We need one side of a two-part cover for the middle segment of a robot finger, 800 a year, painted to match the hand; a mirrored part closes it. From the joint at the segment's root, z runs along the finger and x toward the gripping side. The cover before it ends in a round cheek of 12.8 mm radius centred at x = −3.5, z = −1, with side notches whose floors lie 7.4 mm from the middle plane. The joint moves from 3° behind straight to 85°. The next joint is at z = 29.5. The metal bone inside is 12 mm wide and has M2 cross holes at (−1.5, 14.2) and (−3.3, 25.7). A rubber pad, 8.5 × 10 mm with a 4 mm rib, sits on the gripping side and takes up to 20 N. Fingers have a pitch of 20 mm, and no mould can be paid for.

This cover has a moving joint at both ends, and its edges follow from that. I print it in PA12 powder with the outer face down, which needs no tool, and paint it.

At the root the hood is cut to the neighbour's cheek plus 0.3 mm, taken with the joint fully open, where the two come closest. On the gripping side the front wall starts only at z = 13.8. Below it just the side skin remains, 7.85 to 9 mm from the middle plane. That skin slides into the neighbour's notch with 0.45 mm to spare as the finger folds.

The far end repeats the idea for the next segment, with a cheek of 11.7 mm radius and a notch of its own.

Walls are 1.2 mm. Two 4.8 mm bosses carry the M2 screws onto the bone. The lower screw sits at z = 15, which is 0.8 mm above the bone's hole in the brief. At z = 14.2 its countersink would break out through the hood's edge by 0.15 mm: the mouth has a radius of 2.2 mm, and the edge would pass 2.05 mm from the screw's axis. At z = 15 it passes 2.85 mm away, which leaves 0.65 mm beside the mouth. The mirrored half follows this one. I ask the bone's designer to move that cross hole up by 0.8 mm too, to (−1.5, 15); the covers don't fit a bone with the hole at 14.2. The pad sits in a 0.4 mm recess at z = 21.4, and the closed halves pinch its rib in a 3.6 mm slot, so it can be changed by taking one half off.

The part in build123d (millimetres):

```python
"""Middle shell left."""

import math
from collections import namedtuple
from functools import cache
from build123d import *

RECESS = 0.4
MIDDLE_L = 29.5
FRAME_W = 12
Skin = namedtuple("Skin", "rows half rear_r front_r")
Cheek = namedtuple("Cheek", "centre r hood chin apex edge angle window step")  # angle: the cheek's turn, seen from the next shell, with the joint fully extended
SHELL_WALL = 1.2
SHELL_GAP = 0.3
CHEEK_FOOT = 5.4
CHEEK_FRONT = 8.5
CHEEK_BEVEL = 0.4
MIDDLE_SKIN = Skin([(0, -10.3, 10.2), (42, -9.4, 10.2)], 9, 4, 3)
FIRST_CHEEK = Cheek((-3.5, -1), 12.8, 8, -6.3, (3.9, -9), -12.6, -3, 13.8, 0)
MIDDLE_CHEEK = Cheek((-3.5, -0.8), 11.7, 8, -3.2, (5.9, -6), -6.4, -8.5, 9.8, 0)
MIDDLE_SCREWS = [(-1.5, 15), (-3.3, 25.7)]  # x, z; the first one's countersink stays 0.65 clear of the hood's edge
PAD_SIZE = (8.5, 10)
MIDDLE_PAD_Z = 21.4
KEY_SLOT = 3.6
KEY_T = 0.9
TIP_WALL = 0.8
KEY_INSET, KEY_BACK, KEY_TOE = 2, -7, 1.5  # where a rib ends: short of an inner pad's ends; at a tip pad's back, and along its ledge
ACROSS = Rot(-90, 0, 0)


def outline(corners, plane=Plane.XZ):
    """Tangent lines round circles (x, y, radius), anticlockwise; a negative radius is an inside corner, 0 a sharp one."""
    runs = []
    for (x0, y0, r0), (x1, y1, r1) in zip(corners, corners[1:] + corners[:1]):
        a, b = Vector(x0, y0), Vector(x1, y1)
        out = (b - a).normalized().rotate(Axis.Z, -math.degrees(math.acos((r0 - r1) / (b - a).length)))
        runs.append((a + out * r0, b + out * r1))
    with BuildSketch(plane) as sketch:
        with BuildLine():
            for (a, b), (c, _) in zip(runs, runs[1:] + runs[:1]):
                Line(a, b)
                if (c - b).length > 1e-6:
                    TangentArc(b, c, tangent=b - a)
        make_face()
    return sketch.sketch


def window(x0, y0, x1, y1, plane=Plane.XZ, r=0):
    return outline([(x0 + r, y0 + r, r), (x1 - r, y0 + r, r), (x1 - r, y1 - r, r), (x0 + r, y1 - r, r)], plane)


def turned(*points):
    """Half section of a round piece, from (diameter, z) pairs."""
    with BuildSketch(Plane.XZ) as sketch:
        Polygon(*[(d / 2, z) for d, z in points], align=None)
    return sketch.sketch


def ring(*points):
    with BuildPart() as part:
        revolve(turned(*points), Axis.Z)
    return part.part


def discs(spots, d, plane=Plane.XZ):
    with BuildSketch(plane) as sketch:
        with Locations(*spots):
            Circle(d / 2)
    return sketch.sketch


def side(y):
    """The x-z plane at y; it faces -y."""
    return Plane.XZ.offset(-y)


def skin_at(skin, z):
    (z0, back0, front0), (z1, back1, front1) = skin.rows
    t = (z - z0) / (z1 - z0)
    return back0 + t * (back1 - back0), front0 + t * (front1 - front0)


def skin_section(skin, z, inset=0.0):
    (back, front), half, rear_r, front_r = skin_at(skin, z), *skin[1:]
    return outline([(back + rear_r, rear_r - half, rear_r - inset), (front - front_r, front_r - half, front_r - inset),
                    (front - front_r, half - front_r, front_r - inset), (back + rear_r, half - rear_r, rear_r - inset)], Plane.XY.offset(z))


def pad_seat(skin, z):
    """Floor of an inner pad's recess; its z points out of the shell."""
    slope = math.degrees(math.atan(skin_at(skin, z + 1)[1] - skin_at(skin, z)[1]))
    return Pos(skin_at(skin, z)[1], 0, z) * Rot(0, 90 + slope, 0) * Pos(0, 0, -RECESS)


def cheek_outline(cheek, place, grow=0.0):
    """Side view of a shell's far end: round cheek and hood."""
    with BuildSketch(Plane.XZ) as sketch:
        with Locations(place):
            with Locations(cheek.centre):
                Circle(cheek.r + grow)
            with Locations((0, cheek.hood + grow)):
                Rectangle(20, 20, align=Align.MAX)
    return sketch.sketch


def cheek_trim(skin, cheek, length):
    """What comes off a cheek: the bevel round its rim, and on the thumb the step down to the hood."""
    (low, *_), (high, *_) = skin.rows
    x, z, d = cheek.centre[0], cheek.centre[1] + length, 2 * cheek.r
    with BuildPart() as trim:
        if cheek.step:
            extrude(window(-20, z, x, high), skin.half + 1, both=True)
            extrude(discs([(x, z)], d), skin.half + 1, both=True, mode=Mode.SUBTRACT)
            loft([skin_section(skin, end, cheek.step) for end in (low, high + 1)], ruled=True, mode=Mode.SUBTRACT)
        with Locations(Pos(x, skin.half, z) * ACROSS):
            add(ring((d - 6 * CHEEK_BEVEL, CHEEK_BEVEL), (d + 1.5 * CHEEK_BEVEL, -1.5 * CHEEK_BEVEL), (d + 1.5 * CHEEK_BEVEL, CHEEK_BEVEL)))
        extrude(window(-20, low - 1, 20, length + 1.5), skin.half + 1, both=True, mode=Mode.SUBTRACT)
    return trim.part


def under_pad(edge, inset=0.0):
    """Side view of a tip shell, up to the edge of its pad."""
    curve = Edge.make_spline(edge)
    points = [Vector(p) + curve.tangent_at(Vector(p)).rotate(Axis.Z, 90) * inset for p in edge]
    step = points[0] - Vector(0, inset)
    with BuildSketch(Plane.XZ) as sketch:
        with BuildLine():
            Spline(*points)
            Polyline(points[-1], (-16, -1), (14, -1), (14, step.Y + 2.2), *([step] if inset else []), points[0])
        make_face()
    return sketch.sketch


def key_reach(edge, grow=0.0):
    return window(KEY_BACK - grow, edge[0][1] - TIP_WALL - KEY_T - 0.8, edge[0][0] + KEY_TOE + grow, 40)


def digit_shell(skin, screws, root=None, length=0, cheek=None, edge=None, pad=None, frame_w=FRAME_W):
    """The +y half. root: the cheek that it follows; cheek or edge: how it ends; pad: z and size of its inner pad."""
    (low, *_), (high, *_) = skin.rows
    inner, clear = skin.half - SHELL_WALL, FRAME_W / 2 + 0.4
    with BuildPart() as room:
        loft([skin_section(skin, z, SHELL_WALL) for z in (low - 1, high + 1)], ruled=True)
        extrude(discs(screws, 4.8, side(frame_w / 2)), -skin.half, mode=Mode.SUBTRACT)
        if cheek:  # liner behind the notch
            extrude(window(cheek.apex[0] - 2, length + min(cheek.edge, cheek.apex[1] - 2), 20, length + 4.5, side(inner - 1.4)), -3, mode=Mode.SUBTRACT)
        else:
            extrude(under_pad(edge, TIP_WALL), skin.half, both=True, mode=Mode.INTERSECT)
    with BuildPart() as view:
        if cheek:
            extrude(cheek_outline(cheek, Pos(0, length)), 12, dir=(0, 1, 0))
            extrude(window(-20, low - 1, 20, length + 1.5), 12, dir=(0, 1, 0))
        else:
            extrude(under_pad(edge), 12, dir=(0, 1, 0))
    with BuildPart() as shell:
        loft([skin_section(skin, z) for z in (low, high)], ruled=True)
        add(view.part, mode=Mode.INTERSECT)
        add(room.part, mode=Mode.SUBTRACT)
        if root:
            extrude(cheek_outline(root, Rot(0, 0, root.angle), SHELL_GAP), 12, both=True, mode=Mode.SUBTRACT)
            extrude(outline([(-20, -5, 0), (20, -5, 0), (20, root.window, 0), (CHEEK_FRONT + 1, root.window - 1, 1), (CHEEK_FRONT, CHEEK_FOOT, 0), (0, CHEEK_FOOT, 0)]),
                    12, both=True, mode=Mode.SUBTRACT)
            extrude(window(4, 0, 20, root.window), inner + 0.05, both=True, mode=Mode.SUBTRACT)
        if cheek:
            with BuildSketch(side(inner - 0.4)):  # notch that the next shell folds into
                with Locations((0, length)):
                    add(outline([(0, 0, 0), (*cheek.apex, 0.9), (20, cheek.edge, 0), (20, 1.6, 0), (0, 1.6, 0)], Plane.XY))
                    Circle(cheek.r - math.hypot(*cheek.centre) - 0.05, mode=Mode.SUBTRACT)
            extrude(amount=-3, mode=Mode.SUBTRACT)
            add(cheek_trim(skin, cheek, length), mode=Mode.SUBTRACT)
            extrude(window(4, length + cheek.chin, 20, high), max(clear, inner - 1.4) + 0.05, both=True, mode=Mode.SUBTRACT)
            (z, (along, wide)) = pad
            extrude(window(-along / 2 - 0.1, -wide / 2 - 0.1, along / 2 + 0.1, wide / 2 + 0.1, Plane(pad_seat(skin, z)), 2), 2, mode=Mode.SUBTRACT)
            with Locations(pad_seat(skin, z)):
                Box(along - 2 * KEY_INSET + 0.1, KEY_SLOT, 4, mode=Mode.SUBTRACT)
        else:
            extrude(key_reach(edge, 0.05), KEY_SLOT / 2, both=True, mode=Mode.SUBTRACT)
        with Locations(*[Pos(x, skin.half, z) * Rot(-90, 0, 0) for x, z in screws]):
            CounterSinkHole(1.1, 2.2, 6, counter_sink_angle=90)
    return shell.part


@cache
def make_middle_shell_left():
    return digit_shell(MIDDLE_SKIN, MIDDLE_SCREWS, FIRST_CHEEK, MIDDLE_L, MIDDLE_CHEEK, pad=(MIDDLE_PAD_Z, PAD_SIZE))


result = make_middle_shell_left()
```
